- Holds the edge of a glass pane to the inside of a lantern's frame. Four hold each pane, two at its foot and two at its head; 48,000 a year.
- The pane's edge wears a rubber U pad, 14 mm long and 5.06 mm thick overall, which grips 6 mm of the glass. The pad should end up squeezed by about 0.2 mm.
- The frame is 1.5 mm aluminium sheet. Its rail is 14.5 mm wide, and nothing may show past it in the window.
- The pane, about 0.45 kg, is laid in from inside the frame after coating, and the clip is closed then, by hand. It must open again to change a broken pane.
- Load: at four times the pane's weight, about 9 N on each foot clip.
- Damp air, and a lamp of up to 60 W nearby.

Closing by hand after coating asks for metal that takes a set easily, so the clip is 3003-H14 aluminium strip, 0.8 mm thick and 10 mm wide. It can be spot-welded to the aluminium rail. At this number it is blanked and bent in a press.

It starts as an angle: one leg of 11.5 mm lies on the rail, and a free leg of about 16.5 mm stands up. The free leg is folded over the pad to make a U, 4.86 mm wide inside, which squeezes a 5.06 mm pad by 0.2 mm. Folding takes 145 × 10 × 0.8² / 4 = 232 N·mm, or about 26 N at 9 mm from the bend, which a thumb can give.

The inside radius of 1.2 mm is one and a half thicknesses, kind to metal that will be bent again. The clip holds by its set shape and the rubber is the spring, so a much-used clip will need replacing.

CAD program (FreeCAD, mm):

```python
"""Glazing clip."""

import FreeCAD as App
import Part
from FreeCAD import Vector

CLIP_W = 10
CLIP_H = 11.5
CLIP_T = 0.8
CLIP_R = 1.2
PAD_T = 1
PAD_GRIP = 6
PAD_SQUEEZE = 0.2
GLASS_T = 4
BEVEL_W, BEVEL_DROP = 16, 1.5
PAD_SLOT = GLASS_T - BEVEL_DROP * (1 - PAD_GRIP / BEVEL_W)  # the bevel's thickness at the pad's mouth
CLIP_BASE = PAD_SLOT + 2 * PAD_T - PAD_SQUEEZE + 2 * CLIP_T


def rounded_box(height, depth, y, z, radius):
    """Box across the clip's width, its two long edges at the low Y end rounded."""
    box = Part.makeBox(CLIP_W, height, depth, Vector(-CLIP_W / 2, y, z))
    edges = [
        e for e in box.Edges
        if all(abs(v.Y - y) < 1e-6 for v in e.Vertexes)
        and abs(e.Vertexes[0].X - e.Vertexes[1].X) > 1e-6
    ]
    return box.makeFillet(radius, edges)


r = CLIP_R + CLIP_T
channel = rounded_box(CLIP_H - CLIP_T, CLIP_BASE - 2 * CLIP_T, CLIP_T, CLIP_T - CLIP_BASE, CLIP_R)
clip = rounded_box(CLIP_H, CLIP_BASE, 0, -CLIP_BASE, r).cut(channel)

result = clip
Part.show(result)
```
